The foot of an electric cylinder hinges on a pin through a fixed joint's shaft. This piece connects the cylinder to that pin. Datum is the pin's axis.

1. The cylinder's flat end cover lies 120 mm away. It has a 24 mm centring bore and holes for four M8 screws at ±20 mm along the pin and ±18 mm across it.
2. Two taper bearings, 40 mm outside, sit on the pin. Covers with 39.95 mm spigots hold them, seated 33 mm to each side of the middle; each has three M4 screws on a 49 mm circle.
3. The shaft is 48 mm round. Its end is flattened to 28 mm as far as 41.5 mm from the pin, and is rounded at 24 mm beyond it.
4. The shaft swings from 78 to 141 degrees from the cylinder's axis. A fixed cap on it, 100 mm in diameter, faces the pin at 44 mm.
5. Load: 18.5 kN, push and pull.
6. Yearly need: 180, for indoor use.

Everything here turns about the pin, so the piece is a fork milled from a C45 block, bored through both cheeks in line and blackened.

It is 66 mm wide, as the bearing covers ask. The slot is 30 mm, which leaves 1 mm on each side of the shaft's flat and makes the cheeks 18 mm thick. It ends 36 mm from the pin; at 78 degrees the shaft's edge still has about 5 mm.

The cheeks are 60 mm deep and end in a 30 mm radius. At 78 degrees they pass the fixed cap with 2.7 mm to spare, so they can't be much deeper. Beside the bores 10 mm remains: 18.5 kN over 4 × 10 × 18 = 720 mm² is 26 MPa.

A 4 mm high pilot centres the cylinder. The four M8 screws see 4.6 kN each, or 126 MPa. Near the seat a 10 mm flange widens the foot to 76 mm.

CAD program (OpenSCAD, mm):

```openscad
// Clevis.

$fn = 96;
eps = 0.01;

SIDES = [-1, 1];
SLIP = 0.05;
LEAD_IN = 0.5;

// Metric threads: [diameter, value]
PITCH = [[4, 0.7], [8, 1.25]];
CORE = [[4, 3.3], [8, 6.8]];

BEARING_OD = 40;  // 30203
FORK_W = 66;
FORK_D = 60;
SLOT_W = 30;
SLOT_END = 36;
SLOT_R = 9;
PIN_CAP_PCD = 49;
PIN_CAP_TAP = 7.5;
CLEVIS_H = 120;
CLEVIS_FLANGE = [76, 10];
CLEVIS_FILLET = 8;
CLEVIS_PILOT = [24, 4];  // diameter, height
CLEVIS_SCREW_XY = [20, 18];
CLEVIS_TAP = 18;

function circle_of(pcd, angles) = [for (a = angles) pcd / 2 * [cos(a), sin(a)]];

PIN_CAP_HOLES = circle_of(PIN_CAP_PCD, [30, 150, 270]);
CLEVIS_SCREWS = [for (s = SIDES, t = SIDES) [s * CLEVIS_SCREW_XY[0], t * CLEVIS_SCREW_XY[1]]];

module drilled(d, depth) {
    translate([0, 0, -depth])
        cylinder(d = d, h = depth + eps);
}

module bored(d, depth, c = LEAD_IN) {
    drilled(d, depth);
    translate([0, 0, -c])
        cylinder(r1 = d / 2, r2 = d / 2 + c + eps, h = c + eps);
}

function drill_depth(d, depth) = depth + 3 * lookup(d, PITCH);

module tapped(d, depth) {
    drilled(d, depth);
    drilled(lookup(d, CORE), drill_depth(d, depth));
}

module spots(points) {
    for (p = points)
        translate(p)
            children();
}

// The two outer faces of a clevis or fork, with y toward its body.
module cheeks() {
    for (s = SIDES)
        rotate([90, 0, 0])
            rotate([0, s * 90, 0])
                translate([0, 0, FORK_W / 2])
                    children();
}

module fork_side(height, flange, fillet) {
    offset(r = -fillet)
        offset(delta = fillet)
            union() {
                circle(d = FORK_D);
                translate([-FORK_D / 2, 0])
                    square([FORK_D, height]);
                translate([-flange[0] / 2, height - flange[1]])
                    square(flange);
            }
}

module fork_slot() {
    translate([0, SLOT_END - FORK_D])
        offset(r = SLOT_R)
            square([SLOT_W - 2 * SLOT_R, 2 * FORK_D - 2 * SLOT_R], center = true);
}

module pin_seats() {
    cheeks() {
        bored(BEARING_OD, FORK_W / 2);
        spots(PIN_CAP_HOLES)
            tapped(4, PIN_CAP_TAP);
    }
}

module pilot(d, h, c = LEAD_IN) {
    rotate_extrude()
        polygon([[0, -eps], [d / 2, -eps], [d / 2, h - c], [d / 2 - c, h], [0, h]]);
}

difference() {
    union() {
        rotate([90, 0, 90])
            linear_extrude(FORK_W, center = true)
                fork_side(CLEVIS_H, CLEVIS_FLANGE, CLEVIS_FILLET - 0.01);
        translate([0, 0, CLEVIS_H])
            pilot(CLEVIS_PILOT[0] - SLIP, CLEVIS_PILOT[1]);
    }
    rotate([90, 0, 0])
        linear_extrude(2 * FORK_D, center = true)
            fork_slot();
    translate([0, 0, CLEVIS_H])
        spots(CLEVIS_SCREWS)
            tapped(8, CLEVIS_TAP);
    pin_seats();
}
```
